Lower part of a toy's battery block. Datum: centre of the underside; x forward, z up.
- 31.8 mm square, 4 mm corner radii; presses on 4.9 mm studs, 1.7 high, 8 mm apart. The cover, with 1.2 mm walls, starts at z = 3.8.
- Holds a 25 x 16 x 5 mm pouch cell on tape, and 3 x 2 mm magnets at (12.4, ±12.4).
- Carries a 28.6 mm square circuit board at z = 11.1. Thumbs push on its sockets at x = 11 and posts at (12, ±12).
- Two 1.7 x 8 mm screws with 3.2 mm heads, at (0, ±11.7), clamp board and cover from below.
- The cover's openings for switch (rear, y = 8, 5.4 wide) and charger (left, x = -6.8, 8.4 wide) run down to its edge; close them up to z = 12.1 and 11.8.
- Spring contacts wrap the front corners and need a stop.
- A sounder at (-9.5, -12.6) must be heard.
- 20,000 a year.

One moulding serves as floor, cell tray and board support. I choose polycarbonate because it stays tough round screws and under thumbs.

The underside is a stud room 2.0 mm deep. Shallow pockets in the floor's top place cell and magnets and leave 1.2 mm under them.

Two pillars, 5.8 mm across at the foot, rise to the board beside the cell. They are hollow, so the screw heads sink up inside and bear on 1.4 mm of material close under the board; an 8 mm screw then reaches well into the cover.

Pillars alone would leave the front of the board to bend under each plug. A U-shaped wall, 1.2 mm thick and 7.3 mm high, carries it there, just ahead of the sockets and beside the posts.

Upright tongues fill the cover's two openings up to their sills. Curved ribs in the front corners stop the contacts, a small lip at the rear locates the cover, and three 1.6 mm holes let the sound out. Everything draws upward or downward, so the injection mould needs no slides.

The part in CadQuery (millimetres):

```python
"""Cube base."""

import math
import cadquery as cq

PITCH = 8.0
PLAY = 0.1  # a piece stands this far inside its grid cell
PLATE = 3.2
BRICK = 9.6
STUD_D = 4.9
GRIP = 0.02  # interference of a stud between its line contacts, about 4 N a stud; the moulds are lapped to it
SOCKET_D = STUD_D - GRIP
SOCKET_H = 2.0  # room for a stud under a plate
TUBE_D = PITCH * math.sqrt(2) - SOCKET_D
TUBE_BORE = 4.4
LEAD_IN = 0.3
DRAFT = 0.6  # on walls over 3 mm, which stand square on the bricks
NOTCH_DRAFT = 3
NOTCH_SLOPE = math.tan(math.radians(NOTCH_DRAFT))
CUBE, CUBE_R, CUBE_H = 4 * PITCH - 2 * PLAY, 4.0, 2 * BRICK
CUBE_BASE_H = 3.8
CUBE_WALL = 1.2
CUBE_FLOOR_Z = PLATE
BOARD_T = 1.0
BOARD_Z = 11.1
SCREW_Y = 11.7
SCREW_SEAT_Z = 9.7
PILLAR_D = 5.9
PILLAR_BORE = 3.7
SCREW_CLEAR = 2.0
LIP, LIP_L, LIP_H = 1.2, 6.0, 1.2
LEDGE, LEDGE_R = (3.1, 19.6), 0.6
CELL_POCKET = (26.0, 16.6)
SOUND_AT, SOUND_HOLES, SOUND_HOLE_D, SOUND_PITCH = (-9.5, -12.6), 3, 1.6, 2.8
MAGNET_D = 3.0
MAGNET_XY = 12.4
SWITCH_Y = 8.0
SWITCH_BODY = (3.0, 9.0, 1.6)
SWITCH_WINDOW = 5.4
USB_X = -6.8
USB_W = 8.4
USB_H = 3.2
CONTACT_PROUD, CONTACT_GIVE = 0.2, 0.3  # it stands out of the cube
CONTACT_T = 0.3
CONTACT_H = 2.2
CONTACT_R = CUBE_R + CONTACT_PROUD
CONTACT_FLAT = 0.6
BACKING = 1.1
SIDES = (-1, 1)


def turned(points):
    """A solid of revolution about z from (radius, z) corners."""
    return cq.Workplane("XZ").polyline(points).close().revolve(360, (0, 0, 0), (0, 1, 0))


def underside(nx, ny, corner):
    """The room under a brick: its walls, tubes and pins grip the studs below."""
    sketch = (
        cq.Sketch()
        .rect((nx - 1) * PITCH + SOCKET_D, (ny - 1) * PITCH + SOCKET_D)
        .vertices()
        .fillet(corner)
        .reset()
        .rarray(PITCH, PITCH, nx - 1, ny - 1)
        .circle(TUBE_D / 2, mode="s")
        .circle(TUBE_BORE / 2)
        .reset()
    )
    return cq.Workplane("XY").placeSketch(sketch).extrude(SOCKET_H)


SCREWS = [(0, side * SCREW_Y) for side in SIDES]
MAGNETS = [(MAGNET_XY, side * MAGNET_XY) for side in SIDES]
BOARD_TOP = BOARD_Z + BOARD_T
CORNER_XY = CUBE / 2 - CUBE_R
WINDOWS = [((-CUBE / 2, SWITCH_Y), (1, 0, 0), SWITCH_WINDOW, BOARD_TOP, BOARD_TOP + SWITCH_BODY[2]),  # place, way in, width, sill, lintel
           ((USB_X, CUBE / 2), (0, -1, 0), USB_W, BOARD_TOP - LEAD_IN, BOARD_TOP + USB_H)]


def contact_backing():
    """The rib that a corner contact hooks round, and that stops it before it takes a set."""
    r, end = CONTACT_R - CONTACT_T - CONTACT_GIVE, CONTACT_FLAT + PLAY
    r_in = r - BACKING
    return (
        cq.Workplane("XY")
        .moveTo(r, -end)
        .lineTo(r, 0)
        .tangentArcPoint((-r, r))
        .lineTo(-end, r)
        .lineTo(-end, r_in)
        .lineTo(0, r_in)
        .tangentArcPoint((r_in, -r_in))
        .lineTo(r_in, -end)
        .close()
        .extrude(CONTACT_H)
    )


def notch(plane, length, width, height):
    """An opening from the edge of a shell, with the draft that its shut-off needs."""
    return (
        cq.Workplane(plane)
        .rect(length + 2 * height * NOTCH_SLOPE, width + 2 * height * NOTCH_SLOPE)
        .extrude(height, taper=NOTCH_DRAFT)
    )


inner = CUBE / 2 - CUBE_WALL - PLAY
top = cq.Workplane("XY", origin=(0, 0, CUBE_BASE_H))

part = top.placeSketch(cq.Sketch().rect(CUBE, CUBE).vertices().fillet(CUBE_R)).extrude(-CUBE_BASE_H, taper=DRAFT)
part = part.cut(underside(4, 4, corner=SOCKET_D / 2))
part = part.cut(
    cq.Workplane("XY", origin=(0, 0, CUBE_FLOOR_Z))
    .rect(*CELL_POCKET)
    .pushPoints(MAGNETS)
    .circle((MAGNET_D + PLAY) / 2)
    .extrude(PLATE)
)
part = part.cut(
    cq.Workplane("XY")
    .center(*SOUND_AT)
    .rarray(SOUND_PITCH, 1, SOUND_HOLES, 1)
    .circle(SOUND_HOLE_D / 2)
    .extrude(CUBE_BASE_H)
)

part = part.union(
    cq.Workplane("XY", origin=(LIP / 2 - inner, -PITCH / 2, CUBE_BASE_H)).rect(LIP, LIP_L).extrude(LIP_H)
)

front, back = inner - LEDGE[0], inner - LIP
y_out, y_in = LEDGE[1] / 2, LEDGE[1] / 2 - LIP
part = part.union(
    cq.Workplane("XY", origin=(0, 0, CUBE_BASE_H))
    .moveTo(front, -y_out)
    .lineTo(inner, -y_out)
    .lineTo(inner, y_out)
    .lineTo(front, y_out)
    .lineTo(front, y_in)
    .lineTo(back - LEDGE_R, y_in)
    .tangentArcPoint((LEDGE_R, -LEDGE_R))
    .lineTo(back, LEDGE_R - y_in)
    .tangentArcPoint((-LEDGE_R, -LEDGE_R))
    .lineTo(front, -y_in)
    .close()
    .extrude(BOARD_Z - CUBE_BASE_H, taper=DRAFT)
)

backing = contact_backing().translate((CORNER_XY, CORNER_XY, CUBE_BASE_H))
part = part.union(backing).union(backing.mirror("XZ"))

for (x, y), way_in, width, sill, lintel in WINDOWS:  # tongues that close the cover's windows up to their sills
    plane = cq.Plane(origin=(x, y, CUBE_BASE_H), xDir=way_in, normal=(0, 0, 1))
    tongue = (
        cq.Workplane(plane)
        .center((CUBE_WALL + PLAY) / 2, 0)
        .rect(CUBE_WALL + PLAY, 2 * width)
        .extrude(sill - CUBE_BASE_H, taper=DRAFT)
        .intersect(notch(plane, PITCH, width - 2 * PLAY, lintel - CUBE_BASE_H))
    )
    part = part.union(tongue)

pillar = turned([
    (0, CUBE_BASE_H),
    (PILLAR_D / 2 - PLAY / 2, CUBE_BASE_H),
    (PILLAR_D / 2 - 1.5 * PLAY, BOARD_Z),
    (0, BOARD_Z),
])
bore = turned([
    (0, 0),
    (PILLAR_BORE / 2, 0),
    (PILLAR_BORE / 2, SOCKET_H),
    (PILLAR_BORE / 2 - PLAY, SCREW_SEAT_Z),
    (SCREW_CLEAR / 2, SCREW_SEAT_Z),
    (SCREW_CLEAR / 2, CUBE_H),
    (0, CUBE_H),
])
for x, y in SCREWS:
    part = part.union(pillar.translate((x, y, 0))).cut(bore.translate((x, y, 0)))

result = part
```
